A telescope's focuser body stands on a base, and this ring joins the two. Both have a 66 mm bore; the body's is 9.5 mm deep from the joint face, and the base's runs right through. M4 set screws point inward, 5 mm from the joint face on each side: two in the base, 180° apart, and three in the body. Tightening them must draw the body firmly down onto the base, at whatever angle the owner has turned it. A 58 mm tube slides through the middle and must not touch. A 15 N camera, 150 mm above the joint, pulls sideways on the connection. Make 3,000 a year, for outdoor use.

Set screws push sideways, but the joint needs a pull along the axis. Two grooves with 45° flanks turn one into the other. Each groove's floor is 63 mm across and 3.5 mm wide, and its sloping flank lies on the side away from the joint. The screws sit slightly off the groove's centre, so that their chamfered tips ride on the slope and draw body and base together. A standard M4 set screw's flat tip is 2.25 to 2.5 mm across, so its edge reaches 6.13 to 6.25 mm from the joint face. Both slopes therefore start 5.8 mm from that face (`FLANK` = 0.8). From a start at 6.2 mm, the tip would stop 0.05 mm above the groove's floor at best, and at worst land on it first and leave the joint loose.

The base's screws are tightened first, with the ring pulled up against them: they push it down until they reach the floor of their groove. If the ring hangs low instead, they land on the floor at once, and the body's screws can miss their slope and leave the joint loose. With the ring pulled up, the body's screws then seat 0.65 to 0.9 mm above the floor of theirs, and draw the joint tight. The slope is 1.46 mm high; from a start at 5.6 mm they could seat 1.3 mm up it, too near the rim.

The grooves run all the way round, so the body can be locked at any angle. The camera's moment is 15 × 150 = 2,250 N·mm, or 2.25 Nm, which the wide joint faces take once they are drawn tight.

The ring is turned from 6061 and anodised. Its outside is 65.92 mm, for a close fit in both bores. The 60 mm bore clears the sliding tube by 1 mm all round and leaves 1.5 mm of wall under the grooves. At 18 mm long it stays at least 0.5 mm short of the body's bore floor.

The part in CadQuery (millimetres):

```python
"""Focuser collar."""

import cadquery as cq

EDGE = 0.5
COLLAR_D, COLLAR_BORE, COLLAR_L, COLLAR_GRIP, COLLAR_GROOVE, FLANK = 66, 60, 18, 5, (3.5, 63), 0.8  # FLANK is less than the radius of an M4 flat tip, so the tip meets the slope before the floor

width, root = COLLAR_GROOVE
top = COLLAR_GRIP + FLANK

collar = (
    cq.Workplane("XY", origin=(0, 0, -COLLAR_L / 2))
    .circle((COLLAR_D - 0.08) / 2)
    .circle(COLLAR_BORE / 2)
    .extrude(COLLAR_L)
    .edges("%CIRCLE")
    .chamfer(EDGE)
)

groove = (
    cq.Workplane("XZ")
    .polyline([
        (root / 2, top),
        (root / 2, top - width),
        (root / 2 + 2, top - width),
        (root / 2 + 2, top + 2),
    ])
    .close()
    .revolve(360, (0, 0), (0, 1))
)

result = collar.cut(groove).cut(groove.mirror("XY"))
```
